This part closes the right-hand running gear of a pool robot and is its visible flank.
- Datum, mm: x rearward from mid-wheelbase, z above the floor, y outward from the middle plane.
- The side frame's face is at y 168. Wheels reach y 202.4.
- The track rail, x ±152 and z 10 to 38, reaches y 202.7. A foam float over the track, x 42 to 171 and from z 100 up, reaches y 201; its top curves down from z 159.5 at x 42 through 148 at x 119 to 123 at x 170.
- End hubs at x ±200, z 55; their screw heads reach y 205.3.
- The track's outer edge is at y 200. Ahead of x -148, behind x 184 and below z 97 the cover's edge must stay out at y 203; only posts that clear the track may reach further in. At x 132 its upper run fills z 71 to 87.
- Three headed buttons, each on a 4.2 screw from behind, slide 8 forward in the frame's keyholes. Necks at (x, z) -146, 48; -68, 130; 24, 147, ending at y 168.
- One 4.2 locking screw enters a frame post at 132, 61, whose top is at y 202.
- An oval cap, 49 x 54 x 2.2, hides it; centre 132, 79, with a 2.9 screw at 132, 94, in a 14.1 boss on its back that reaches in to y 203.7.
- Sun, chlorinated water, knocks against pool walls. 20,000 a year.

Sun and a visible face lead to ASA, injection moulded with 3 mm walls. The face stands at y 213, which clears the wheels and hub screws, and its upper edge rounds over by up to 14 mm where it meets pool walls.

The main outline ends near x -204 and 209, almost on the hub axes. A round lobe of 26 mm radius therefore closes over each hub and stands 2 mm proud.

A skirt reaches in to y 168.6, but only between x -148 and 184 and above z 97. Elsewhere it would foul the track.

Three 8.4 mm posts carry the buttons' screws. Thin fins across the posts bear on the frame, so a push on the face goes into the frame. The locking screw sits in a well with a 2.5 mm floor that lands on the frame's post. The cap drops into a recess with 0.4 mm of room all round, and its screw has a post of its own.

The model, in build123d:

```python
"""Right cover. X is the brief's x, Y its z, and Z runs against its y: the cover is drawn for the left side and mirrored at the end, so its face lies at Z -213."""

import functools
import math
from build123d import *

DRAFT = 0.7
SHUT_OFF = 3.5  # lean of the edges along which the halves of a mould close on each other
CORNER_R = 1.2
SCAR_ROOM = 0.8  # relief for the scar of a neighbour's gate
SKIN = 3  # white shells
PILOT, CLEAR, HEAD, BOSS = 3.4, 4.6, 9, 9  # holes and boss for a 4.2 screw
SMALL_PILOT = 2.3
SMALL_BOSS = 6.6
WHEELBASE = 400
TRACK_R = 55
FRONT_WHEEL, REAR_WHEEL = (-WHEELBASE / 2, TRACK_R), (WHEELBASE / 2, TRACK_R)
COVER_SCREWS = [(-146, 48), (-68, 130), (24, 147)]
FLANK_Y = 168
COVER_RIM_Y, COVER_Y, SKIRT_Y, SKIRT_SPAN = 203, 213, 168.6, (-148, 184)
COVER = [
    [(-197, 18, 1.5)], [(199, 18, 1.5)], [(204, 31, 1.5)], [(209, 76, 1.5), (202, 89, 1.5)],
    [(199, 103, 2), (190, 113, 7), (176, 125, 11), (151, 141, 13), (120, 152.5, 14), (89, 159.5, 14), (57, 163.5, 14), (26, 165, 14), (-5, 164, 14), (-36, 159.5, 14), (-68, 152, 14), (-99, 140, 14), (-124, 126.5, 14), (-141, 114.5, 14), (-153, 107.5, 14), (-168, 103.5, 13)],
    [(-194, 102.5, 7)], [(-198, 96, 4)], [(-202, 76, 1.5)], [(-204, 31, 1.5)],
]
LOBE_R, LOBE_RISE = 26, 2
SHOULDER, SHOULDER_STEP = [(-206, 87.5), (-169, 87.5), (-166, 90.5), (-164, 108), (-206, 108)], 0.5  # the sunk facet over the front wheel
CAP, CAP_RADII, CAP_SCREW, CAP_THICK, WELL = (132, 79), (24.5, 27), (132, 94), 2.2, (132, 61)
DISH, DISH_DEPTH = [[(128, 49), (150, 54), (163, 78), (152, 108), (120, 117), (98, 111), (91, 93), (103, 64)]], 1.2
CAP_Y = COVER_Y - DISH_DEPTH - CAP_THICK
WELL_Y = 204.5  # the locking screw's head bears here
CAP_GATE = 4.5  # so far under its screw the cap is gated, on the back


def lean(height, angle=DRAFT):
    return abs(height) * math.tan(math.radians(angle))


def pin(d, z0, z1):
    """A plain cylinder along Z."""
    return Solid.make_cylinder(d / 2, abs(z1 - z0), Plane.XY.offset(min(z0, z1)))


def post(d, root, tip, angle=DRAFT):
    """A drafted boss or cored hole along Z, d across at its tip."""
    return Solid.make_cone(d / 2 + lean(tip - root, angle), d / 2, abs(tip - root), Plane((0, 0, root), x_dir=(1, 0, 0), z_dir=(0, 0, tip - root)))


def pilot(mouth, end, d=PILOT):
    """A deep cored hole for a tapping screw, drafted from its mouth."""
    return post(d + 0.15 - 2 * lean(end - mouth, 0.6), mouth, end, 0.6)


def oblong(size, r, z, grow=0.0):
    wire = Wire.make_rect(size[0] + 2 * grow, size[1] + 2 * grow, Plane.XY.offset(z))
    return wire.fillet_2d(r + grow, wire.vertices()) if r else wire


def slab(size, r, root, tip, angle=DRAFT, grow=0.0):
    """A drafted rib, block or pocket along Z, of that size and corner radius at its tip."""
    return Solid.make_loft([oblong(size, r, root, grow + lean(tip - root, angle)), oblong(size, r, tip, grow)], True)


def section(points):
    """Half of a round piece, as (radius, height); a third size rounds that corner."""
    face = Face(Wire.make_polygon([(r, 0, z) for r, z, *_ in points]))
    for r, z, rounding in (point for point in points if len(point) == 3):
        face = face.fillet_2d(rounding, [face.vertices().sort_by_distance((r, 0, z))[0]])
    return face


def level(part, z):
    """The flat faces at that height."""
    return part.faces().filter_by(Plane.XY).filter_by_position(Axis.Z, z - 0.01, z + 0.01)


def inset(runs, by):
    """An anticlockwise outline moved inward; by(point) gives how far."""
    flat = [p for run in runs for p in run]
    moved = []
    for a, p, b in zip([flat[-1], *flat], flat, [*flat[1:], flat[0]]):
        n, m = (Vector(u[1] - v[1], v[0] - u[0]).normalized() for u, v in ((a, p), (p, b)))
        shift = (n + m) * (by(p) / (1 + n.dot(m)))
        moved.append((p[0] + shift.X, p[1] + shift.Y, *p[2:]))
    moved = iter(moved)
    return [[next(moved) for _ in run] for run in runs]


def outline(runs, z):
    """A closed outline: each run is a line or a spline up to the start of the next."""
    if len(runs) == 1:
        return Wire([Edge.make_spline([Vector(p[0], p[1], z) for p in runs[0]], periodic=True)])
    paths = [[Vector(p[0], p[1], z) for p in (*run, after[0])] for run, after in zip(runs, [*runs[1:], runs[0]])]
    return Wire([Edge.make_line(*path) if len(path) == 2 else Edge.make_spline(path) for path in paths])


def pillow(runs, root, face, wall=0.0):
    """A body on that outline whose edge rounds over from root to its flat face, by each point's shoulder; with wall, the room inside."""
    levels = [(0, 0), (0.3, 0.07), (0.58, 0.26), (0.82, 0.57), (1, 1)]
    return Solid.make_loft([outline(inset(runs, lambda p: wall + share * max(p[2] - 0.45 * wall, 0.6)), root + rise * (face - wall - root)) for rise, share in levels])


def cover_form(wall=0.0):
    """The side cover's outer form, or the room inside it."""
    root = SKIRT_Y - bool(wall)
    skirt = Solid.make_loft([outline(inset(COVER, lambda p: wall - lean(COVER_RIM_Y - root)), root), outline(inset(COVER, lambda p: wall), COVER_RIM_Y)], True)
    r, top = LOBE_R - wall, COVER_Y + LOBE_RISE - wall
    lobe = Solid.revolve(section([(0, COVER_RIM_Y - 2), (r + 0.3, COVER_RIM_Y - 2), (r, top - LOBE_RISE - 0.3), (r - 2.5, top), (0, top)]), 360, Axis.Z)
    low = COVER_Y - wall - DISH_DEPTH
    dish = Solid.make_loft([outline(inset(DISH, lambda p: 3), low), outline(inset(DISH, lambda p: -3), low + 2 * DISH_DEPTH)], True)
    return skirt.fuse(pillow(COVER, COVER_RIM_Y, COVER_Y, wall), Pos(FRONT_WHEEL) * lobe, Pos(REAR_WHEEL) * lobe) - dish


def cover_relief(top=COVER_RIM_Y):
    """Where the track and wheels run, the cover has no skirt."""
    front, rear = SKIRT_SPAN
    corners = [[(-300, -50)], [(300, -50)], [(300, 220)], [(rear, 220)], [(rear, 97)], [(front, 97)], [(front, 220)], [(-300, 220)]]
    return Solid.make_loft([outline(inset(corners, lambda p: -lean(top - SKIRT_Y + 5, SHUT_OFF)), SKIRT_Y - 5), outline(corners, top)], True)


def oval(grow, root, tip):
    return Solid.make_loft([Wire([Edge.make_ellipse(*(r + g for r in CAP_RADII), Plane.XY.offset(z))]) for z, g in ((root, grow + lean(tip - root, 2)), (tip, grow))], True)


@functools.cache
def side_cover():
    with BuildPart() as cover:
        add(cover_form())
        with BuildPart(mode=Mode.SUBTRACT) as room:
            add(cover_form(SKIN))
            fillet(level(room, COVER_Y - SKIN).edges().sort_by(Axis.Y)[0], CORNER_R)
        add(cover_relief(), mode=Mode.SUBTRACT)
        add(Solid.extrude(Face(Wire.make_polygon([(*at, COVER_RIM_Y + 2) for at in SHOULDER])), (0, 0, COVER_Y)) - Pos(0, 0, -SHOULDER_STEP) * cover_form(), mode=Mode.SUBTRACT)
        with Locations(CAP):  # the cap's recess
            add(oval(2.6, COVER_Y - SKIN, CAP_Y - 2.3))
            add(oval(0.4, COVER_Y, CAP_Y), mode=Mode.SUBTRACT)
        with Locations(*COVER_SCREWS):  # posts for the buttons, whose fins bear on the flank
            add([post(BOSS - 0.6, COVER_Y - SKIN + 1, FLANK_Y), slab((1.2, 14), 0, COVER_Y - SKIN + 1, FLANK_Y, 0.5)])
            add([post(CLEAR, FLANK_Y, FLANK_Y + 4), pilot(FLANK_Y + 4, COVER_Y - 4.5)], mode=Mode.SUBTRACT)
        with Locations(WELL):
            add(post(HEAD + 4.6, CAP_Y - 1, WELL_Y - 2.5))
            add([post(HEAD, CAP_Y + 1, WELL_Y), pin(CLEAR, WELL_Y - 3, WELL_Y)], mode=Mode.SUBTRACT)
        with Locations(CAP_SCREW):
            add([post(18.6, CAP_Y - 1, WELL_Y - 3), post(SMALL_BOSS, WELL_Y - 2, WELL_Y - 12)])
            add([post(14.6, CAP_Y + 0.01, WELL_Y - 0.8), pin(SMALL_PILOT, WELL_Y - 10, WELL_Y)], mode=Mode.SUBTRACT)
            with Locations((0, -CAP_GATE)):  # clears the gate's scar on the cap
                add(post(4, WELL_Y, WELL_Y - 0.8 - SCAR_ROOM, 10), mode=Mode.SUBTRACT)
    return cover.part


with BuildPart() as cover:
    add(side_cover())
    mirror(about=Plane.XY, mode=Mode.REPLACE)

result = cover.part
```
